This part is the floor of a hob's double-ring burner: it mixes gas with air and carries the removable crown. 40,000 a year.

Heights from the glass top, positions from the burner's axis:

- Injector tip at −13 mm, firing up. It needs about 7 mm of free height, and a 7 mm socket spanner must reach it.
- Cup: 30 mm bore, rim at 9 mm.
- Dish below: top at 6 mm, falling to 5 mm at 63 mm radius. M3 × 12 screws go down through it into the cup, 40 mm left and right.
- Crown above: stands at 12 mm on a ring of 59.6 to 66 mm diameter. Inside is a recess up to 22 mm, narrowing to 58.6 mm. Four tunnels, 11.4 mm wide and open underneath, run outwards to 53.5 mm radius at 0, 90, 180 and 270°; your part closes them.

The crown must drop on by hand and not turn. Air for mixing comes from outside, between dish and floor. The caps above reach 350 °C.

Everything hangs on the mixing throat. It starts at −6 mm, 7 mm above the injector, with a 14 mm bore that passes the spanner and widens to 17 mm at the top.

Air reaches it over the dish. Four notches in the rim, 22 mm wide and about 4 mm clear above the dish, give some 350 mm², over twice the throat's 154 mm². The air then drops between throat and cup and turns up with the jet.

The floor is 2 mm thick, with its top at 12 mm, and closes the crown's tunnels from below. Outside them it slopes down, so spills run off. A ring 6 mm high, coned at 30°, guides the crown home by hand. Two sloping keys, 11 mm wide, enter two tunnels and stop it turning. The screws pass through posts 4 mm high, and their heads lie hidden in the other two.

Aluminium A380 stands the heat here and die-casts all of this in one piece, with draft; tumbling clears the flash.

The model, in CadQuery:

```python
"""Wok base. Screwed down through the dish. The crown nests on its cone, and two sloping keys enter the crown's tunnels"""

from math import radians, tan
import cadquery as cq

CAP_R = {"Small": 26.5, "Medium": 36, "Wok": 64, "Centre": 30}
DISH_SCREW = {"Small": 23.5, "Medium": 26, "Wok": 40}
DISH_Z = 6
BASE_Z = 12
BRIDGE_W = 16
CENTRE_R = 33
THROAT_Z = -6
NEST_H = 6


def turned(points, blend=()):
    """An outline of (radius, height), revolved about the Z axis; blend numbers the corners that are filleted."""
    outline = cq.Sketch().polygon([*points, points[0]])
    for k in blend:
        outline = outline.vertices(cq.selectors.NearestToPointSelector(points[k])).fillet(0.8).reset()
    return cq.Workplane("XZ").placeSketch(outline).revolve(360, (0, 0, 0), (0, 1, 0))


r, under, nest, ridge = CAP_R["Wok"] - 1, BASE_Z - 2, CENTRE_R - 3.6, BASE_Z + NEST_H
crest = nest - NEST_H * tan(radians(30))
base = turned([(7, THROAT_Z), (9.2, THROAT_Z), (10.5, ridge - 4), (crest, ridge - 4), (nest - 1.2, under), (r - 8, under), (r - 2.5, DISH_Z - 0.2), (r, DISH_Z - 0.2),
               (r, DISH_Z + 2.3), (r - 2.2, DISH_Z + 2.3), (r - 7, BASE_Z), (nest, BASE_Z), (crest, ridge), (crest - 1.8, ridge), (crest - 2.6, ridge - 2), (8.5, ridge - 2)], blend=(2, 3, 12, 15))

keys = (
    cq.Workplane("XY", origin=(0, 0, BASE_Z))
    .pushPoints([(0, CENTRE_R - 2), (0, 2 - CENTRE_R)])
    .placeSketch(cq.Sketch().rect(BRIDGE_W - 5, 7).vertices().fillet(2.5))
    .extrude(3.5, taper=30)
)
base = base.union(keys)

boss = turned([(0, DISH_Z), (4, DISH_Z), (4.3, under), (0, under)])
screw = turned([(0, DISH_Z), (1.6, DISH_Z), (1.9, BASE_Z), (0, BASE_Z)])
for x in (-DISH_SCREW["Wok"], DISH_SCREW["Wok"]):
    base = base.union(boss.translate((x, 0, 0))).cut(screw.translate((x, 0, 0)))

# four air inlets
inlets = (
    cq.Workplane("XY")
    .polarArray(r + 0.5, 0, 360, 4)
    .placeSketch(cq.Sketch().rect(16, 22).vertices().fillet(2))
    .extrude(BASE_Z, taper=-3)
)
result = base.cut(inlets)
```
